- Fixed foot of a small robot arm: carries the waist drive and the cable connections. 1,500 a year.
- Datum: table plane and vertical waist axis; front is forward.
- Table: M8 threads at ±77 across, ±66 fore and aft; 6 mm locating pins at ±82, 45 forward.
- Waist reducer: 110 diameter, mounting face 134 up, twelve M4 on a 102 circle. Two 47 x 7 bearings lie below it, under a keeper 92 across that is sunk 2 mm into the mounting face.
- Motor: 60 square, hanging 90 down from its flange at 97.5 up, 71 behind the axis. Its 5 mm plate lies on top of the flange and shifts to tension a belt, which runs 109 up.
- Connector panel: upright, 140 behind the axis, about 132 wide and 150 high.
- A 10 mm stop post stands 85 from the axis, at the back, 10° to the right of the middle.
- The turning shoulder starts 166 up.
- Bottom plate: 2 mm thick, against seats 5 up, held by six M4 screws.
- Battery cover: 62 wide and 66 high, on the left side, its middle 103 behind the axis and 70 up, held by four M3 screws.
- A 4 mm gauge pin, which sets the waist's zero, enters the top 67 behind the axis.
- Space on the table: 200 by 270.
- Loads: 300 N m overturning at the table (the shoulder drive's peak of 178 N m, and about 380 N at its axis, 320 up), 127 N m about the waist. Indoors.

The motor has to hang beside the reducer with a belt running above its plate. That calls for two ledges inside a closed box, with free room over them. A metal core could not be drawn down past the ledges, so I cast the base in A356 in a gravity die round a sand core, and mill the seats.

A drum of 77 mm radius holds the reducer. The box behind it is 132 mm wide and takes motor and panel. Walls are 11 mm thick. A 9 mm web under the reducer feeds the bearing boss while the metal freezes, and ribs carry the web to the drum wall. The top is milled at 165, 1 mm below the shoulder.

The foot is 180 by 160 and 13 thick. Overturning pulls 300 / (2 × 0.132) = 1,140 N on each of two bolts, which is light for M8. The underside stays open for threading cables. The stop post gets its own boss with a reamed hole.

CAD program (FreeCAD, mm):

```python
"""Base."""

import math
import FreeCAD as App
import Part
from FreeCAD import Vector

STOCK = 1
LEAD_IN = 0.5
CORE_PRINT = 18
PRESS = 0.01
CAST_DRAFT = 1.1
POCKET_DRAFT = 2
PITCH = {2: 0.4, 2.5: 0.45, 3: 0.5, 4: 0.7, 5: 0.8, 6: 1, 8: 1.25}
CLEARANCE = {2: 2.4, 3: 3.4, 4: 4.5, 5: 5.5, 8: 9}
ARM_GAUGE = 4
GAUGE_DEPTH = 6
GAUGE_AT = 67
REDUCER_OUTER, REDUCER_LENGTH = 110, 34
REDUCER_CIRCLE, REDUCER_SCREWS, REDUCER_THREAD = 102, 12, 4
BELT_PITCH = 3
PITCH_LINE = 0.38
WAIST_TEETH, WAIST_PULLEY_WIDTH, WAIST_HUB_LENGTH = 68, 10, 7
MOTOR_TEETH, BELT_LENGTH, BELT_MIDDLE = 44, 312, 11.5
PLATE = 5
WAIST_SLOTS = [(x, y) for x in (-16, 16) for y in (-46, 46)]
BEARING_OUTER, BEARING_WIDTH = 47, 7  # 6807
KEEPER = (92, 2)
FOOT, FOOT_HOLES, FOOT_PINS, FOOT_BLEND = (180, 160, 13), (77, 66), (82, 45), 4
FOOT_PINS = (77, 45) if False else FOOT_PINS
DRUM_R, BASE_TOP = 77, 165
DRUM_PLUG = -152  # degrees; it shuts the key's way to the J1 pulley's set screw
BASE_WALL, BASE_RIBS = 11, (0, 60, 90, 120, 180)
BASE_WEB = 9  # under the reducer; it feeds the bearing boss while the casting freezes
BOX_BACK, BOX_HALF, BOX_EAVE, BOX_TOP_HALF, BOX_TOP = 140, 66, 103, 53, 152
SIDE_PAD, SIDE_PAD_HOLES = (80, 39, 19), 30  # half across, half along, height
STOP_RADIUS = 85
STOP_ANGLE = -80
STOP_BOSS_R = 11.5
STOP_SHANK = (10, 22)
WAIST_FACE, WAIST_MOTOR_Z = 168, 97.5  # output face of the J1 reducer; motor flange
BOTTOM_SEAT = 5
BOTTOM_SCREWS = [(s * x, y) for s in (-1, 1) for x, y in ((32, 55), (62, -14), (51, -113))]
RIB_FOOT, BASE_EARTH, BASE_CLIP = 20, 55, (51, -28, 36)  # the earth screw on a rib; the cable clip on a lug
PANEL_SCREWS = [(s * x, z) for s in (-1, 1) for x, z in ((46, 144), (58, 14))]
HATCH_AT, HATCH, HATCH_WINDOW, HATCH_SCREWS = (-103, 70), (62, 66), (44, 60), (27, 28)


def lean(height, degrees):
    return height * math.tan(math.radians(degrees))


def polar(radius, degrees):
    return radius * math.cos(math.radians(degrees)), radius * math.sin(math.radians(degrees))


def bolt_circle(diameter, holes):
    return [polar(diameter / 2, (k + 0.5) * 360 / holes) for k in range(holes)]


def four(x, y):
    return [(-x, -y), (x, -y), (x, y), (-x, y)]


def spots(plane, points):
    """The plane, moved to each of the points on it."""
    return [plane * App.Placement(Vector(x, y, 0), App.Rotation()) for x, y in points]


def facing(origin, out, along=None):
    z = Vector(*out)
    x = Vector(*(along or ((0, 1, 0) if abs(out[0]) == 1 else (1, 0, 0))))
    return App.Placement(Vector(*origin), App.Rotation(x, z.cross(x), z, "ZXY"))


def level(z, way=1):
    return facing((0, 0, z), (0, 0, way))


def hull(points, radius):
    """Arcs and tangents anticlockwise round circles of one radius."""
    points = [Vector(x, y, 0) for x, y in points]
    pairs = list(zip(points, points[1:] + points[:1]))
    normals = [math.degrees(math.atan2(b.y - a.y, b.x - a.x)) - 90 for a, b in pairs]
    edges = []
    for k, (a, b) in enumerate(pairs):
        start, end = normals[k - 1], normals[k]
        turn = (end - start) % 360
        arc = [a + Vector(*polar(radius, start + turn * t), 0) for t in (0, 0.5, 1)]
        edges.append(Part.Arc(*arc).toShape())
        edges.append(Part.makeLine(arc[2], b + Vector(*polar(radius, end), 0)))
    return Part.Wire(edges)


def oblong(x0, x1, y0, y1, radius, grow=0):
    """A rectangle with rounded corners."""
    x0, x1, y0, y1 = x0 + radius, x1 - radius, y0 + radius, y1 - radius
    return hull([(x0, y0), (x1, y0), (x1, y1), (x0, y1)], radius + grow)


def lofted(outline, levels, plane=App.Placement()):
    """A solid through an outline at levels (height, growth)."""
    wires = [outline(grow).translated(Vector(0, 0, height)) for height, grow in levels]
    return Part.makeLoft(wires, True, True).transformed(plane.toMatrix())


def slab(outline, low, high, plane):
    face = Part.Face(outline.translated(Vector(0, 0, low)))
    return face.extrude(Vector(0, 0, high - low)).transformed(plane.toMatrix())


def rod(plane, diameter, low, high, draft=0):
    """A round that has its diameter at high, and grows by the draft toward low."""
    r, base = diameter / 2, Vector(0, 0, low)
    if draft:
        solid = Part.makeCone(r + lean(high - low, draft), r, high - low, base)
    else:
        solid = Part.makeCylinder(r, high - low, base)
    return solid.transformed(plane.toMatrix())


def block(x0, x1, y0, y1, z0, z1):
    return Part.makeBox(abs(x1 - x0), abs(y1 - y0), abs(z1 - z0), Vector(min(x0, x1), min(y0, y1), min(z0, z1)))


def turned(points, plane=App.Placement()):
    """Points (radius, z), revolved about the plane's z."""
    section = Part.Face(Part.makePolygon([Vector(r, 0, z) for r, z in points + points[:1]]))
    return section.revolve(Vector(0, 0, 0), Vector(0, 0, 1), 360).transformed(plane.toMatrix())


def field(plane, length, width, cutter, depth=0, over=STOCK):
    x, y = length / 2, width / 2
    return [slab(oblong(-x, x, -y, y, cutter / 2), -depth, over + 0.3, plane)]


def faced(plane, length, width, over=STOCK):
    return field(plane, length, width, 2, 0, over)


def pocket(plane, diameter, depth, over=STOCK):
    return [rod(plane, diameter, -depth, over + 0.3)]


def seat(plane, diameter, depth):
    """An H7 bore with a lead-in."""
    r, top = diameter / 2, 0.3
    return [turned([(0, top), (r + LEAD_IN, top), (r + LEAD_IN, 0), (r, -LEAD_IN), (r, -depth), (0, -depth)], plane)]


def spot_faced(plane, points, diameter, over=STOCK):
    return [rod(p, diameter, 0, over + 0.3) for p in spots(plane, points)]


def holes(plane, points, steps):
    """Holes with steps (diameter, depth) and a drill point."""
    z = 0.3
    half = [(0, z)]
    for diameter, depth in steps:
        half += [(diameter / 2, z), (diameter / 2, -depth)]
        z = -depth
    half.append((0, z - lean(steps[-1][0] / 2, 20)))
    return [turned(half, p) for p in spots(plane, points)]


def drilled(plane, points, diameter, depth):
    return holes(plane, points, [(diameter, depth)])


def reamed(plane, points, diameter, depth):
    return holes(plane, points, [(diameter, depth), (diameter - 0.2, depth + 1)])


def tapped(plane, points, thread, depth):
    pitch = PITCH[thread]
    return holes(plane, points, [(thread, depth), (thread - pitch, depth + 2 * pitch)])


def tip_radius(teeth):
    return teeth * BELT_PITCH / math.tau - PITCH_LINE


def centres():
    """The centre distance at which the J1 belt is taut."""
    straight = BELT_LENGTH - BELT_PITCH * (MOTOR_TEETH + WAIST_TEETH) / 2
    step = 2 * (tip_radius(WAIST_TEETH) - tip_radius(MOTOR_TEETH))
    return (straight + math.sqrt(straight ** 2 - 2 * step ** 2)) / 4


XY = App.Placement()
CENTRE = [(0, 0)]
MOTOR_Y = -centres()
WAIST_SEAT = WAIST_FACE - REDUCER_LENGTH
PANEL = facing((0, -BOX_BACK, 0), (0, -1, 0))
HATCH_FACE = facing((-BOX_HALF, *HATCH_AT), (-1, 0, 0), (0, -1, 0))
WAIST_HUB_Z = WAIST_MOTOR_Z + BELT_MIDDLE - (WAIST_PULLEY_WIDTH + WAIST_HUB_LENGTH) / 2
WAIST_ACCESS = facing((*polar(DRUM_R + lean(BASE_TOP - WAIST_HUB_Z, CAST_DRAFT), DRUM_PLUG), WAIST_HUB_Z),
                      (*polar(1, DRUM_PLUG), 0), (0, 0, 1))
BASE_CLIP_FACE = facing(BASE_CLIP, (0, 0, -1), (*polar(1, 105), 0))


def reducer_pocket(floor, depth):
    """A pilot and a bolt circle for a reducer's outer ring, at the floor of a wider pocket."""
    return (pocket(level(floor + depth), REDUCER_OUTER + 2, depth - 5) + seat(level(floor + 5), REDUCER_OUTER, 5)
            + tapped(level(floor), bolt_circle(REDUCER_CIRCLE, REDUCER_SCREWS), REDUCER_THREAD, 2.8 * REDUCER_THREAD))


def bearing_pair_seat(face, lip):
    """Two bearings between a lip and a keeper ring, which lies under the reducer."""
    (keeper, sunk), floor = KEEPER, 2 * BEARING_WIDTH + 1
    recess = pocket(level(face), keeper + 0.6, sunk, 0)
    return (recess + seat(level(face - sunk), BEARING_OUTER - PRESS, floor - sunk)
            + pocket(level(face - floor), BEARING_OUTER - 3, lip + 1, 0))


def plate_seats(face, slots):
    return spot_faced(face, slots, 10) + tapped(face, slots, 3, 7.5)


def box_body(inset, back, bottom):
    """The connector box, with its sloped upper edges."""
    rows = [(bottom, BOX_HALF + lean(BOX_EAVE - bottom, CAST_DRAFT)), (BOX_EAVE, BOX_HALF), (BOX_TOP - inset, BOX_TOP_HALF + inset / 4)]
    wires = []
    for z, x in rows:
        y = -back - lean(BOX_TOP - z, CAST_DRAFT)
        corners = [Vector(inset - x, y, z), Vector(x - inset, y, z), Vector(x - inset, -10, z), Vector(inset - x, -10, z)]
        wires.append(Part.makePolygon(corners + corners[:1]))
    return Part.makeLoft(wires, True, True)


def foot_blend():
    """The cove between the drum and the foot, which runs out at the foot's front edge."""
    z, r = FOOT[2], DRUM_R + lean(BASE_TOP - FOOT[2] - FOOT_BLEND, CAST_DRAFT)
    blend = rod(XY, 2 * (r + 0.8 * FOOT_BLEND), z - 2, z + 0.8 * FOOT_BLEND)
    blend = blend.cut(Part.makeTorus(r + FOOT_BLEND - 0.1, FOOT_BLEND, Vector(0, 0, z + FOOT_BLEND - 0.1)))
    return blend.common(lofted(lambda grow: oblong(-FOOT[0] / 2, FOOT[0] / 2, -FOOT[1] / 2, FOOT[1] / 2, 7, grow),
                               [(z - 3, -0.9), (z + FOOT_BLEND, -1.2)]))


def base_form():
    top, (x, y, height) = BASE_TOP + STOCK, SIDE_PAD
    foot_x, foot_y = FOOT[0] / 2, (FOOT[1] + 1.5) / 2
    form = lofted(lambda grow: oblong(-foot_x, foot_x, -foot_y, foot_y, 7, grow),
                  [(-STOCK, 0), (FOOT[2], -lean(FOOT[2] + STOCK, POCKET_DRAFT))])
    form = form.makeFillet(1.5, [e for e in form.Edges if e.CenterOfMass.z > FOOT[2] - 0.1])
    side_pads = lofted(lambda grow: oblong(-y, y, BASE_TOP - height, top + 5, 2, grow),
                       [(-x - STOCK, 0), (0, lean(x + STOCK, CAST_DRAFT)), (x + STOCK, 0)], facing((0, 0, 0), (1, 0, 0)))
    stop_boss = lofted(lambda grow: hull([polar(r, STOP_ANGLE) for r in (DRUM_R - 8, STOP_RADIUS)], STOP_BOSS_R + grow),
                       [(BOX_TOP - 2, 0.6), (top, 0)])
    for solid in (rod(XY, 2 * DRUM_R, -STOCK, top, CAST_DRAFT), foot_blend(), box_body(0, BOX_BACK + STOCK, -STOCK),
                  side_pads, stop_boss):
        form = form.fuse(solid).removeSplitter()
    form = form.cut(block(-120, 120, -120, 120, top, top + 20))
    return form.cut(rod(XY, REDUCER_OUTER - STOCK, WAIST_SEAT + STOCK, top + 1, -POCKET_DRAFT))


def base_core():
    """A collar on ribs takes the reducer, with the bearing boss under it; two ledges carry the J1 motor"""
    core = rod(XY, 2 * (DRUM_R - BASE_WALL), -CORE_PRINT, BASE_TOP - BASE_WALL, CAST_DRAFT)
    core = core.fuse(box_body(BASE_WALL, BOX_BACK + CORE_PRINT, -CORE_PRINT)).removeSplitter()
    core = core.cut(turned([(0, WAIST_SEAT - 18), (29, WAIST_SEAT - 18), (31, WAIST_SEAT - BASE_WEB),
                            (DRUM_R - 4, WAIST_SEAT - BASE_WEB), (DRUM_R, BASE_TOP), (0, BASE_TOP)]))
    core = core.cut([block(48, DRUM_R, -4, 4, RIB_FOOT, WAIST_SEAT).rotated(Vector(0, 0, 0), Vector(0, 0, 1), angle)
                     for angle in BASE_RIBS])
    core = core.fuse(rod(XY, BEARING_OUTER - 5, WAIST_SEAT - 20, WAIST_SEAT + CORE_PRINT)).removeSplitter()
    core = core.cut([block(s * 40, s * 70, MOTOR_Y - 22, MOTOR_Y + 22, WAIST_MOTOR_Z + PLATE - STOCK, WAIST_MOTOR_Z + PLATE + 8)
                     for s in (-1, 1)])
    core = core.cut([rod(p, 15.6, BOTTOM_SEAT - STOCK, 13) for p in spots(XY, BOTTOM_SCREWS)])
    core = core.cut([rod(p, 11, -13, 5) for p in spots(PANEL, PANEL_SCREWS)])
    return core.cut(slab(oblong(-4.5, 4.5, -4.5, 15, 3), -9, STOCK, BASE_CLIP_FACE))


def base_cuts():
    under, top = level(0, -1), level(BASE_TOP)
    ledge = facing((0, MOTOR_Y, WAIST_MOTOR_Z + PLATE), (0, 0, -1), (0, 1, 0))
    cuts = faced(spots(under, [(0, 32)])[0], FOOT[0] + 4, 230) + drilled(under, four(*FOOT_HOLES), CLEARANCE[8], FOOT[2] + 1)
    cuts += reamed(under, [(s * FOOT_PINS[0], -FOOT_PINS[1]) for s in (-1, 1)], 6, 8)  # locating holes
    cuts += spot_faced(level(BOTTOM_SEAT, -1), [(x, -y) for x, y in BOTTOM_SCREWS], 16, BOTTOM_SEAT)
    cuts += tapped(level(BOTTOM_SEAT, -1), [(x, -y) for x, y in BOTTOM_SCREWS], 4, 10)
    cuts += field(ledge, 66, 108, 20) + tapped(ledge, WAIST_SLOTS, 4, 9.5)
    cuts += faced(spots(top, [(0, -8)])[0], 170, 180) + reducer_pocket(WAIST_SEAT, BASE_TOP - WAIST_SEAT)
    cuts += bearing_pair_seat(WAIST_SEAT, 3) + reamed(top, [polar(STOP_RADIUS, STOP_ANGLE)], STOP_SHANK[0], STOP_SHANK[1] + 3)
    cuts += reamed(top, [(0, -GAUGE_AT)], ARM_GAUGE, GAUGE_DEPTH) + plate_seats(level(RIB_FOOT + STOCK, -1), [(BASE_EARTH, 0)])
    cuts += spot_faced(BASE_CLIP_FACE, CENTRE, 16) + tapped(BASE_CLIP_FACE, CENTRE, 3, 10)
    cuts += faced(spots(PANEL, [(0, BOX_TOP / 2)])[0], 140, 158, 4.5) + tapped(PANEL, PANEL_SCREWS, 4, 8.5)
    for way in (-1, 1):
        land = facing((way * SIDE_PAD[0], 0, BASE_TOP - SIDE_PAD[2] / 2), (way, 0, 0))
        cuts += field(land, 100, 26, 20) + tapped(land, [(-SIDE_PAD_HOLES, 0), (SIDE_PAD_HOLES, 0)], 5, 9)
    cuts += field(HATCH_FACE, HATCH[0] + 6, HATCH[1] + 6, 12, over=1.5) + field(HATCH_FACE, *HATCH_WINDOW, 8, BASE_WALL + 1, 0)
    return cuts + tapped(HATCH_FACE, four(*HATCH_SCREWS), 3, BASE_WALL + 2) + tapped(WAIST_ACCESS, CENTRE, 6, BASE_WALL + 3)


base = base_form().cut(base_core())
for chips in base_cuts():
    base = base.cut(chips)

result = base.removeSplitter()
Part.show(result)
```
